All the lines of a small robot arm enter through the rear of its cast base. One removable plate closes that opening, carries the connectors and serves as the robot's main earth terminal.

Heights are from the foot's underside, widths from the centre line.
- Opening: 78 x 78 mm, its middle 53 mm high.
- M4 threads in the base: ±43.5 mm, at heights 20 and 86 mm.
- To carry: two M23 connectors (nuts 27 mm across flats), one M20 socket (23 mm), three M12 air bulkheads (14 mm).
- All nuts sit inside the opening. They are tightened on the bench; the M12 nuts' socket wrench is 20 mm across.
- Four protective conductors, each on its own M4 stud.
- The connectors' shells must make contact with the plate.
- Load: plugs pushed and pulled by hand. Quantity: 1,000 a year.

An earth terminal has to conduct, so the plate is DC01 steel, 3 mm thick, laser cut. Bare, it would rust under the lugs and the earth would grow poor, so it is zinc plated all over first. Then it is powder coated outside only; inside, lugs and connector nuts bear on the zinc.

At 98 x 88 mm it laps the opening by 10 mm at the sides, where the four screws are, and by 5 mm above and below.

The nuts decide the layout. An M23 nut is 31.2 mm across corners. At ±22 mm it reaches 37.6 mm, inside the opening's 39 mm. Both stand low, at 32 mm. The three bulkheads form a row at 82 mm, 22 mm apart, so the 20 mm wrench fits over each nut. The M20 socket takes the middle, at 57 mm.

That leaves the sides free for the earth studs, at ±31 mm and heights 54 and 67 mm. Connector holes are 0.4 mm over the thread; screws and studs get 4.5 mm.

The part in CadQuery (millimetres):

```python
"""Connector plate. Closes the base's rear, and is the main earth terminal. Drawn lying flat: x is the width from the centre line and y the height above the foot's underside;
the names and points below call these two y and z, as they lie on the robot. The solid's z = 0 is its inner face, which has zinc but no powder coat under the lugs and the connectors' nuts."""

import cadquery as cq


def pairs(*points):
    """Each point and its twin across the centre line."""
    return [(x, side * y) for x, y in points for side in (1, -1)]


CLEAR = {3: 3.4, 4: 4.5, 5: 5.5, 6: 6.6, 8: 9}
REAR_W = 98
REAR_BOTTOM_Z = 9
REAR_TOP_Z = 97
REAR_T = 3
REAR_SCREWS = [(y, z) for z, y in pairs((20, 43.5), (86, 43.5))]
REAR_PITCH, MAIN_Z, AIR_Z = 22, 32, 82  # every nut has room for its socket wrench
POWER_AT, SIGNAL_AT, USER_AT = (-REAR_PITCH, MAIN_Z), (REAR_PITCH, MAIN_Z), (0, 57)
AIR_6_AT, AIR_4_AT = [(-REAR_PITCH, AIR_Z), (REAR_PITCH, AIR_Z)], (0, AIR_Z)
REAR_EARTHS = [(y, z) for z, y in pairs((54, -31), (67, -31))]  # one stud each: supply, shoulder servo, base, cable unit
MAIN_M, USER_M, SMALL_M = 23, 20, 12  # threads of the panel parts
REAR_HOLES = [(POWER_AT, MAIN_M), (SIGNAL_AT, MAIN_M), (USER_AT, USER_M), *((at, SMALL_M) for at in (*AIR_6_AT, AIR_4_AT))]

plate = (
    cq.Workplane("XY")
    .center(0, (REAR_BOTTOM_Z + REAR_TOP_Z) / 2)
    .rect(REAR_W, REAR_TOP_Z - REAR_BOTTOM_Z)
    .extrude(REAR_T)
    .edges("|Z")
    .fillet(5)
)

holes = cq.Workplane("XY").pushPoints(REAR_SCREWS + REAR_EARTHS).circle(CLEAR[4] / 2).extrude(REAR_T)
for at, size in REAR_HOLES:
    holes = holes.union(cq.Workplane("XY").moveTo(*at).circle(size / 2 + 0.2).extrude(REAR_T))

result = plate.cut(holes)
```
